A lift-off hatch on a robot's roof is pulled down on its seal by toggle latches. Each latch has a wire loop that needs something on the roof to catch.

Measure out from the hatch's side wall and up from the roof, a 2 mm stainless sheet.
- The loop's lower bar is 3 mm thick. When shut it lies 10 to 13 out from the wall, with its upper side 14 above the roof. Inside, the loop is 16 wide.
- It pulls straight up with 500 N.
- The hatch can shift 1.5 mm toward the catch while it is lowered, and must not touch it.
- The catches must sit in the right place without a fixture.

Outdoor-grade corrosion resistance, since it is hosed. Four per hatch, 400 a year.

I cut the hook on edge from 5 mm stainless 304, so the laser makes the whole profile and nothing is bent. Five millimetres passes easily through the 16 mm loop.

The post stands 2 mm from the wall, which clears the hatch's 1.5 mm of shift. It is 6 mm deep. A lip reaches outward from it at 14 above the roof, 6 high, and covers the bar from 8 to 16 mm out. Below it, 7 mm or more is open for the 3 mm bar to swing in.

The pull acts 6.5 mm off the post's middle, or 8 with the hatch shifted outward. Bending then gives 500 × 8 / 30 = 133 MPa and tension 17, together 150, under the 205 MPa yield.

The foot is 20 long for its weld. A tenon under it, 12 long and 2 deep, drops into a slot in the roof and places the hook.

The part in FreeCAD (millimetres):

```python
"""Latch hook. x runs outward from the post's back, which stands 2 mm from the hatch's wall, and y up from the roof. Its tenon stands in a slot of the roof."""

import FreeCAD as App
import Part
from FreeCAD import Vector

DECK_T = 2
HOOK_T = 5
HOOK_LIP = 14
HOOK_FOOT = 20
HOOK_TENON = 12

a, b = (HOOK_FOOT - HOOK_TENON) / 2, (HOOK_FOOT + HOOK_TENON) / 2
points = [(0, 0), (a, 0), (a, -DECK_T), (b, -DECK_T), (b, 0), (HOOK_FOOT, 0), (HOOK_FOOT, 5), (6, 7), (6, HOOK_LIP), (14, HOOK_LIP),
          (14, HOOK_LIP + 6), (0, HOOK_LIP + 6)]
profile = Part.makePolygon([Vector(x, y, 0) for x, y in points + points[:1]])
hook = Part.Face(profile).extrude(Vector(0, 0, HOOK_T))

result = hook
Part.show(result)
```
